Two jaws hold a box under a drone, and each hangs on two parallel links so that it stays upright. From the inner pin, with x pointing away from the box, the second pin is at x = 27 on the same level. The links are 5 mm thick and 12 mm wide and turn on 4 mm shoulder screws with a 12 mm shoulder. They swing from 8 degrees one way to 38 degrees the other as the jaw opens, and the jaw must itself stop the outer link at 38 degrees. The box's flat side is at least 200 mm long, and contact should lie between 5 and 30 mm below the pins, through a rubber facing 1.5 mm thick. The grip is up to 70 N. Eight jaws a year.

The pressure should be spread on the box, so the jaw ends in a plate 86 mm long and 20 mm high, from 8 to 28 mm below the pins. It is 4.5 mm thick. With 70 N spread along it, each wing overhangs the body by 37 mm and bends with 0.56 N m, which gives 8 MPa; PA12 bears that easily.

The grip acts 18 mm below the pins and tries to tip the jaw. Over the 27 mm pitch this makes 47 N up on one pin and down on the other. Each pin is therefore held on both sides, in forks 11.8 mm wide with a 5.5 mm gap for the link.

The gaps are cut to the links' swing. The web left between the forks meets the outer link at 38 degrees and is the stop. A triangular window lightens the body.

The jaw is printed in nylon powder, standing on end, and the pin holes are reamed to 4.03 mm afterwards.

The part in CadQuery (millimetres):

```python
"""Jaw. Origin at its inner pin. The web between its forks is the outer link's stop."""

import math
import cadquery as cq

LEAD_IN = 0.4
BAR_L = 218
LINK_PITCH = 27
LINK_W = 12
LINK_SPLAY = 5
FORK_W, FORK_GAP = 11.8, 5.5
PIN_HOLE = 4.03
LEVER_X = 40.5
LEVER_Z = 12.5
NUT_UP, NUT_DOWN = 9, 24
JAW_FACE, JAW_PLATE_T, JAW_PAD, JAW_PAD_Z = -13.7, 4.5, (86, 20, 1.5), -18  # from the jaw's inner pin


def finger_angle(lift):
    """Degrees that the links lean outward when the gripper's drive nut, which turns the inner link by a lever, is lifted so far."""
    lever = math.hypot(LEVER_X, LEVER_Z)
    return LINK_SPLAY + math.degrees(math.asin(LEVER_Z / lever) - math.asin((LEVER_Z + lift) / lever))


def chamfered_way(d, length):
    """What is cut away for a hole along y, about the origin, with a lead-in at both mouths."""
    r, end = d / 2, length / 2
    return (
        cq.Workplane("XY")
        .polyline([(0, -end), (r + LEAD_IN, -end), (r, LEAD_IN - end), (r, end - LEAD_IN), (r + LEAD_IN, end), (0, end)])
        .close()
        .revolve(360, (0, 0), (0, 1))
    )


JAW_PINS = [(0, 0), (LINK_PITCH, 0)]


def fork_mouth(z, inward):
    """What is cut away along x for the lead-in of a fork whose mouth is at z."""
    gap, depth = FORK_GAP / 2, 2 * LEAD_IN
    return (
        cq.Workplane("YZ")
        .polyline([(-gap - depth, z), (gap + depth, z), (gap, z + inward * depth), (-gap, z + inward * depth)])
        .close()
        .extrude(BAR_L / 2, both=True)
    )


def link_room(pin, w, angle):
    """What is cut away for a link of width w that leans by angle from a pin."""
    x, z = pin
    return (
        cq.Workplane("XY")
        .box(w, FORK_GAP, 20, centered=(True, True, False))
        .rotate((0, 0, 0), (0, -1, 0), angle)
        .translate((x, 0, z))
    )


width, height, _ = JAW_PAD
shut, wide = finger_angle(NUT_UP), finger_angle(-NUT_DOWN)
top, foot, edge = JAW_PAD_Z + height / 2, JAW_PAD_Z - height / 2, LINK_PITCH + LINK_W / 2

side = (
    cq.Sketch()
    .polygon([(JAW_FACE, foot), (JAW_FACE + 7, foot), (edge, -8), (edge, 5.5), (-3, 5.5), (JAW_FACE, top), (JAW_FACE, foot)])
    .vertices(">X or >Y")
    .fillet(4)
)
window = cq.Sketch().polygon([(-2, -20), (24, -6), (6, -6), (-2, -20)]).vertices().fillet(1)

jaw = (
    cq.Workplane("XZ")
    .placeSketch(side)
    .extrude(FORK_W / 2, both=True)
    .cut(cq.Workplane("XZ").placeSketch(window).extrude(FORK_W, both=True))
    .union(cq.Workplane("XY").box(JAW_PLATE_T, width, height).translate((JAW_FACE + JAW_PLATE_T / 2, 0, JAW_PAD_Z)))
)

slot = cq.Workplane("XZ").pushPoints(JAW_PINS).circle(LINK_W / 2 + 0.5).extrude(FORK_GAP / 2, both=True)
for pin in JAW_PINS:
    slot = slot.union(link_room(pin, LINK_W + 1, shut - 2))
slot = slot.union(link_room(JAW_PINS[0], LINK_W + 1, wide + 2))
slot = slot.union(link_room(JAW_PINS[1], LINK_W, wide))

jaw = jaw.cut(slot).cut(fork_mouth(5.5, -1))
for x, z in JAW_PINS:
    jaw = jaw.cut(chamfered_way(PIN_HOLE, FORK_W).translate((x, 0, z)))

result = jaw
```
